- One pin for two places in each finger of a robot hand; in both it anchors a pair of small return springs. 8,000 a year.
- Datum: the finger's mid-plane, Z 0, with Z along the pin.
- Place 1: fixed in two aluminium ears, each from Z 1.35 to 2.9 on its side, with 2.00 mm holes. Between them turns a link eye, 2.5 mm wide with a 2.05 mm bronze bore, which loads the pin with up to 136 N, or 226 N if the drive stalls.
- Place 2: fixed in a solid aluminium web from Z −2.9 to 2.9, with a 2.00 mm hole.
- Springs: one on each side, centred at Z ±3.95. The hooks are 0.3 mm wire with 1.4 mm inside the loop, and pull up to 3 N.
- A plastic shell closes over the pin at about Z ±5.
- Greased, indoors.

A bearing surface in the middle and a hook at each end call for a hard, smooth pin with stepped ends. It is turned from 420 stainless rod, hardened and ground centreless.

The body is 2.02 mm across, a press fit in both holes and free in the link's eye, and 5.8 mm long, so it ends level with the aluminium. At stall the link shears it at 226 / (2 × 3.2) = 35 MPa.

Each end carries a 1.3 mm stem, which the hook's loop just passes over, with a groove 0.7 mm wide and 0.8 mm at its root. A spring's 3 N bends that root at about 21 MPa. The pin is 9.4 mm long overall and stays 0.3 mm inside the shell.

One shoulder has a short cone that leads the pin into its hole. The other is square, with 1.9 mm² for a hollow punch, so the pressing force never passes through a groove.

The model, in FreeCAD:

```python
"""Spring pin."""

import FreeCAD as App
import Part
from FreeCAD import Vector

PIN = 2
PIN_TIGHT = 0.02
FINGER_STEM = (1.3, 0.8, 0.4)
STEM_LENGTH, HOOK_GROOVE = 1.8, 0.7  # a stem's length from its shoulder, and the width of the groove in it
STEM_LEAD = (1.7, 0.4)  # a cone behind the stem, across and long, leads the pin in stem first: the press never bears on a groove
SPRING_Z = 3.95


def stem_end(reach, stem):
    """Where a pin ends whose groove lies at reach."""
    return reach + HOOK_GROOVE / 2 + stem[2]


reach = SPRING_Z
stem = FINGER_STEM

(d, root, _), (nose, lead), end, r = stem, STEM_LEAD, stem_end(reach, stem), (PIN + PIN_TIGHT) / 2
shoulder = end - STEM_LENGTH

# half a stem's outline as (x, z), from its end to its shoulder
side = [
    (0, end),
    (d / 2, end),
    (d / 2, reach + HOOK_GROOVE / 2),
    (root / 2, reach + HOOK_GROOVE / 2),
    (root / 2, reach - HOOK_GROOVE / 2),
    (d / 2, reach - HOOK_GROOVE / 2),
    (d / 2, shoulder),
]
body = [(nose / 2, shoulder), (r, shoulder - lead), (r, -shoulder)]
outline = side + body + [(x, -z) for x, z in reversed(side)]

points = [Vector(x, 0, z) for x, z in outline]
profile = Part.Face(Part.makePolygon(points + points[:1]))
pin = profile.revolve(Vector(0, 0, 0), Vector(0, 0, 1), 360)

result = pin
Part.show(result)
```
